Two sensors in a vacuum gauge need a common mount that also closes the gas space beneath them. Heights are above the face it seats on; angles are about the gauge's axis.

- Below: a 19 mm cavity, then a 21 x 2 O-ring in a groove reaching 26.4 across.
- Held by M2.5 x 6 screws, heads 4.5 across, on a 32 circle at 35, 145 and 270 degrees; each needs 2.5 mm of thread below.
- Sensors at 7.5 either side of the axis, at 90 and 270 degrees, facing down. Header body 7.7 x 1.3, flange up to 9.4 x 0.3, tab 0.8 wide at 45 degrees; the chips hang up to 1.0 lower.
- Gas passage to each at least 2 mm wide.
- A circuit board's underside at 5.2, held by M2.5 studs reaching 3.4 below it, on the same circle at 90, 210 and 330 degrees. Its edge has 5.2 wide notches for the screw heads, which are 2.5 high and rise past its underside.
- Cover bore 39.8.
- Lifting force 330 N; 85 °C bake.
- 5,000 needed yearly.

The O-ring needs a flat, smooth face, so I turn a 37.5 disc from 304 bar and mill the upper side.

The disc is 3.4 thick, which leaves the 6 mm screws 2.6 of thread below. It seats metal to metal, so the screws carry the 330 N and the board none of it.

Each sensor drops into a 7.9 pocket until its flange rests on a ledge at 3.0. The recess above is 9.6 wide, for the largest flange, with a 1 mm slot that fixes the tab's direction. Epoxy seals it there. At working vacuum, room air presses the flange onto its ledge.

Under each pocket a 4 mm duct pierces a 0.8 floor. At 7.5 from the axis its far edge just reaches the cavity's wall, so it is fully open, and the lower-hanging chip dips 0.1 into it without touching.

Three 5 mm stands rise to 5.2 and hold the board 1.8 clear. Their threads go right through, which is safe because they lie outside the O-ring.

The part in build123d (millimetres):

```python
"""Sensor housing. Shuts the cavity, screwed metal to metal on the deck; three stands carry the boards clear of the seal's load."""

from math import cos, radians, sin
from build123d import *

CAN_H = 35.5
WALL = 0.6
TOP_Z = 84
STEP_H = 5.5
DECK_Z = TOP_Z - CAN_H + STEP_H
SCREW = 2.5
SCREW_HOLE = 2.7
HOLE_CIRCLE = 32
CLAMP_TURNS, PILLAR_TURNS = (35, 145, 270), (90, 210, 330)  # uneven clamp screws: the housing fits one way only
CLAMPS, PILLARS = [[(HOLE_CIRCLE / 2 * cos(radians(turn)), HOLE_CIRCLE / 2 * sin(radians(turn))) for turn in turns]
                   for turns in (CLAMP_TURNS, PILLAR_TURNS)]
CELL_Y = 7.5  # Pirani in front, piezo behind
CELLS = [(0, -CELL_Y), (0, CELL_Y)]
TAB_TURN = 45
HOUSING_D, HOUSING_H, HOUSING_EDGE, STAND_D = 37.5, 3.4, 0.2, 5
DUCT_D, FLOOR_H, POCKET_D, LEDGE_H, RECESS_D = 4, 0.8, 7.9, 3, 9.6  # the recess takes the largest TO-5 flange, 9.4
KEY_W, KEY_L = 1, 6  # slot for the index tab
PLUG_BACK = 6
BOARD_T = 1.6
PILLAR_H = 6.5
LIFT = 0.4  # gap left in the stack of boards above, which takes up its scatter in height
PLUG_Z = TOP_Z - WALL
RELAY_Z = PLUG_Z - PLUG_BACK - BOARD_T
PROCESSOR_Z = RELAY_Z - LIFT - PILLAR_H - BOARD_T
SENSOR_Z = PROCESSOR_Z - PILLAR_H - BOARD_T
STAND_H = SENSOR_Z - DECK_Z
UP = (Align.CENTER, Align.CENTER, Align.MIN)

with BuildPart() as housing:
    Cylinder(HOUSING_D / 2, HOUSING_H, align=UP)
    chamfer(housing.edges().sort_by(Axis.Z)[0], HOUSING_EDGE)
    with Locations(*PILLARS):
        Cylinder(STAND_D / 2, STAND_H, align=UP)
        Hole(SCREW / 2)
    with Locations(*CLAMPS):
        Hole(SCREW_HOLE / 2)
    with Locations((0, 0, HOUSING_H)), Locations(*CELLS):
        CounterBoreHole(DUCT_D / 2, POCKET_D / 2, HOUSING_H - FLOOR_H)
    with BuildSketch(Plane.XY.offset(LEDGE_H)), Locations(*CELLS), PolarLocations(0, 1, TAB_TURN):
        Circle(RECESS_D / 2)
        SlotCenterPoint((KEY_L / 2, 0), (KEY_L, 0), KEY_W)
    extrude(amount=HOUSING_H - LEDGE_H, mode=Mode.SUBTRACT)

result = housing.part
```
